Six wheels carry a toy planetary rover, and each needs a hub that looks open and spoked from outside and that a pupil can press onto its axle with less than 100 N from the palm; that makes 300,000 hubs a year. The steel axle is 2.0 mm in diameter, offers the hub its last 8 mm, ends 1.5 mm short of the wheel's outer face, and has a knurl 2.18 mm across between 5 and 7.5 mm from its end. A soft tyre, 13 mm wide and 35 mm outside, goes over the hub: its bore is 27.3 mm relaxed, with a groove 28.5 mm across and 8 mm wide round its middle. The wheel takes up to 5 N from the ground and 2.9 mN m from the axle.

The palm's 100 N decides the bore. It is 2.1 mm, so the plain shank slides and only the short knurl bites, with 0.08 mm of interference. The last 1.4 mm narrows to 1.99 mm and centres the axle's tip. I expect 60 to 90 N, to be tested.

ABS is stiff, takes paint on the face and moulds well at 300,000 a year. The boss is 4.6 mm across, which leaves over 1 mm of wall round the bore. The back is hollow behind a rim 28 mm across with a 1.1 mm wall.

A ridge 29.2 mm across fills the tyre's groove and keeps it from creeping off. The tyre is stretched by 0.35 mm on the radius.

Five teardrop windows leave the spokes. These are 1.3 mm thick at the rim and thicken by 0.8 mm toward the boss, where the torque comes in. The mould parts on the ridge's crown, and the boss and the rim's inside have 1° of draft.

The model, in OpenSCAD:

```openscad
// Wheel hub. The open back is at z = 0, the face at the top.

$fn = 96;

WHEEL_W = 13;
TRACK = 93;  // over the tyres
AXLE_L = 90;
HUB_BORE = 2.1;  // slides on the plain shank, so that only the knurl bites and a hand seats the wheel
TIP_BORE = 1.99;  // the bore's last stretch centres the axle's tip
TIP_L = 1.4;
LEAD_IN = 0.3;
DRAFT = 1;
RIM_R = 14;
RIM_WALL = 1.1;
FACE_T = 1.6;
RIDGE_R = 14.6;  // keeps the tyre on
RIDGE_W = 8;
RIDGE_RAMP = 0.6;
BOSS_D = 4.6;
HUB_ENGAGE = 8;
BORE_FLOOR = WHEEL_W - (TRACK - AXLE_L) / 2;  // the axle's end stops here
CAP_RING = [1.8, 2.7, 0.4];  // inner radius, outer radius, depth
LIP_R = 12.1;  // the rim stands proud of the spokes
LIP_H = 0.3;
SPOKE_ROOT = 0.8;  // the spokes thicken by this toward the boss
WINDOWS = 5;
WINDOW_R = 11.9;
WINDOW_ARC = 42;
WINDOW_CURVE = [[10.2, -51], [8.2, -57], [5.9, -54], [5.1, -33], [6.5, -13], [9.1, -3]];  // radius, angle from the sharp corner
TAPER = tan(DRAFT);

middle = WHEEL_W / 2;
under = WHEEL_W - FACE_T;
mouth = BORE_FLOOR - HUB_ENGAGE;
ridge_edge = RIDGE_R - TAPER * RIDGE_W / 2;
seat = RIM_R;
inner = RIM_R - RIM_WALL;
bore = HUB_BORE / 2;
spokes = WHEEL_W - LIP_H;
ring_in = CAP_RING[0];
ring_out = CAP_RING[1];
ring_z = spokes - CAP_RING[2];

function polar(radius, angle) = radius * [cos(angle), sin(angle)];
function xy(p) = [p[0], p[1]];
function unit(v) = v / norm(v);

// The arc that rounds corner c between its neighbours a and b.
function fillet(a, c, b, radius, steps = 12) =
    let (
        u = unit(a - c),
        v = unit(b - c),
        angle = acos(u * v),
        centre = c + unit(u + v) * radius / sin(angle / 2),
        from = c + u * radius / tan(angle / 2) - centre,
        start = atan2(from[1], from[0]),
        sweep = -sign(cross(u, v)) * (180 - angle)
    )
    [for (k = [0:steps]) centre + polar(radius, start + sweep * k / steps)];

// A polygon through [x, y] or [x, y, radius] corners.
module outline(corners) {
    n = len(corners);
    polygon([
        for (i = [0:n - 1])
            let (c = corners[i])
            each len(c) == 3
                ? fillet(xy(corners[(i + n - 1) % n]), xy(c), xy(corners[(i + 1) % n]), c[2])
                : [c]
    ]);
}

// Slope at p0 of the cubic through four points, spaced by their chords.
function end_slope(p0, p1, p2, p3) =
    let (
        a = norm(p1 - p0),
        b = norm(p2 - p1),
        c = norm(p3 - p2),
        d0 = (p1 - p0) / a,
        d1 = (p2 - p1) / b,
        d2 = (p3 - p2) / c,
        e0 = (d1 - d0) / (a + b),
        e1 = (d2 - d1) / (b + c)
    )
    d0 - a * e0 + a * (a + b) * (e1 - e0) / (a + b + c);

// Relaxes the inner slopes m until the curvature is continuous; h are the chords, d their directions.
function smooth_slopes(m, h, d, rounds = 40) =
    rounds == 0 ? m : smooth_slopes([
        for (i = [0:len(m) - 1])
            i == 0 || i == len(m) - 1
                ? m[i]
                : (3 * (h[i] * d[i - 1] + h[i - 1] * d[i]) - h[i] * m[i - 1] - h[i - 1] * m[i + 1])
                    / (2 * (h[i - 1] + h[i]))
    ], h, d, rounds - 1);

// A smooth cubic curve through the points.
function spline(p, steps = 12) =
    let (
        n = len(p) - 1,
        h = [for (i = [0:n - 1]) norm(p[i + 1] - p[i])],
        d = [for (i = [0:n - 1]) (p[i + 1] - p[i]) / h[i]],
        first = end_slope(p[0], p[1], p[2], p[3]),
        last = -end_slope(p[n], p[n - 1], p[n - 2], p[n - 3]),
        m = smooth_slopes([for (i = [0:n]) i == 0 ? first : i == n ? last : d[i]], h, d)
    )
    [
        for (i = [0:n - 1], k = [0:steps - 1])
            let (t = k / steps, s = 1 - t)
            s * s * (1 + 2 * t) * p[i] + t * t * (3 - 2 * t) * p[i + 1]
                + h[i] * t * s * (s * m[i] - t * m[i + 1]),
        p[n]
    ];

module window() {
    arc_steps = 16;
    curve = spline([
        polar(WINDOW_R, -WINDOW_ARC),
        for (p = WINDOW_CURVE) polar(p[0], p[1]),
        polar(WINDOW_R, 0)
    ]);
    polygon([
        each curve,
        for (k = [1:arc_steps - 1]) polar(WINDOW_R, -WINDOW_ARC * k / arc_steps)
    ]);
}

module hub() {
    difference() {
        rotate_extrude()
            outline([
                [0, BORE_FLOOR],
                [TIP_BORE / 2, BORE_FLOOR, LEAD_IN],
                [TIP_BORE / 2, BORE_FLOOR - TIP_L],
                [bore, BORE_FLOOR - TIP_L - LEAD_IN],
                [bore, mouth + LEAD_IN],
                [bore + LEAD_IN, mouth],
                [BOSS_D / 2 - TAPER * (under - mouth), mouth],
                [BOSS_D / 2, under - SPOKE_ROOT, 0.8],
                [inner - TAPER * under, under, 0.4],
                [inner, 0],
                [seat - LEAD_IN, 0],
                [seat, LEAD_IN],
                [seat, middle - RIDGE_W / 2 - RIDGE_RAMP],
                [ridge_edge, middle - RIDGE_W / 2],
                [RIDGE_R, middle],
                [ridge_edge, middle + RIDGE_W / 2],
                [seat, middle + RIDGE_W / 2 + RIDGE_RAMP],
                [seat, WHEEL_W, LEAD_IN],
                [LIP_R + LIP_H, WHEEL_W],
                [LIP_R, spokes],
                [ring_out, spokes],
                [ring_out, ring_z, LEAD_IN],
                [ring_in, ring_z, LEAD_IN],
                [ring_in, spokes],
                [0, spokes]
            ]);
        translate([0, 0, under - SPOKE_ROOT])
            linear_extrude(FACE_T + SPOKE_ROOT)
                for (i = [0:WINDOWS - 1])
                    rotate(i * 360 / WINDOWS)
                        window();
    }
}

hub();
```
